At the top of a prosthetic knee's damper this part joins the piston rod to a 10 mm cross pin in the knee head, and carries 5.8 kN in pull and up to 7.6 kN in push while the head turns through 129° against the rod. From the pin's axis, the rod's shoulder lies 14 mm below, is 10 mm across and is tapped M7 × 1 for 11.5 mm; the head's slot is 16 mm wide and its floor passes 8.5 mm from the axis. A lined bush, 12 mm outside and 12 mm long, runs on the pin, the joint must be tightened with a spanner in a cramped place, sweat and rain reach it, and 1,500 are needed a year.

The slot's floor sets the size: a rim of 8 mm radius leaves 0.5 mm as the head swings round it. With a 12 mm bore for the bush the ring is only 2 mm thick, so it is as wide as the bush, 12 mm. In pull its two sides see 5,800 N / 47 mm² = 123 MPa.

The thread's relief is the weakest section, 5.7 mm across: 5,800 / 25.5 = 227 MPa. Hardened stainless 420 bears that and resists rust. Push goes through the shoulder and spares the thread.

The eye is turned as a 19 mm ball on its stem, thread included, and the cheeks and rim are then milled off. What is left of the ball rounds the ring's edges, and a 3 mm radius blends rim into stem. Two flats, 8 mm apart and 5 mm high, take the spanner. The bore is ground after hardening.

The part in CadQuery (millimetres):

```python
"""Rod eye."""

import math
import cadquery as cq

ROD_D = 10
EYE_D, EYE_RIM_D, EYE_ROOT_R, EYE_W, EYE_BORE, EYE_THREAD, EYE_L, EYE_AF, EYE_FLAT_H = 19, 16, 3, 12, 12, 7, 14, 8, 5


def leg(hypotenuse, side):
    return math.sqrt(hypotenuse ** 2 - side ** 2)


SIDES = (1, -1)


def rod_eye_blank():
    relief = EYE_THREAD - 1.3
    chamfer = 0.7
    return (
        cq.Workplane("XZ")
        .moveTo(0, -EYE_L - 10)
        .lineTo(EYE_THREAD / 2 - chamfer, -EYE_L - 10)
        .lineTo(EYE_THREAD / 2, -EYE_L - 10 + chamfer)
        .lineTo(EYE_THREAD / 2, -EYE_L - 2)
        .lineTo(relief / 2, -EYE_L - 2)
        .lineTo(relief / 2, -EYE_L)
        .lineTo(ROD_D / 2, -EYE_L)
        .lineTo(ROD_D / 2, -leg(EYE_D / 2, ROD_D / 2))
        .threePointArc((EYE_D / 2, 0), (2, leg(EYE_D / 2, 2)))
        .lineTo(0, leg(EYE_D / 2, 2))
        .close()
        .revolve(360, (0, 0, 0), (0, 1, 0))
    )


def eye_rim():
    """The eye's rim from the side; the cut passes clear of the stem."""
    stem = cq.Workplane("YZ").center(0, -EYE_L).rect(ROD_D + 0.4, 2 * EYE_L).extrude(EYE_W / 2, both=True)
    return (
        cq.Workplane("YZ")
        .circle(EYE_RIM_D / 2)
        .extrude(EYE_W / 2, both=True)
        .union(stem)
        .edges("|X")
        .edges(cq.selectors.BoxSelector((-EYE_W, -EYE_D, -EYE_L), (EYE_W, EYE_D, -1)))
        .fillet(EYE_ROOT_R)
    )


# spanner flats
flats = (
    cq.Workplane("XY", origin=(0, 0, -EYE_L))
    .pushPoints([(side * (EYE_AF / 2 + 1), 0) for side in SIDES])
    .box(2, ROD_D, EYE_FLAT_H, centered=(True, True, False))
)
bore = cq.Workplane("YZ").circle(EYE_BORE / 2).extrude(EYE_W, both=True)

result = rod_eye_blank().intersect(eye_rim()).cut(flats).cut(bore)
```
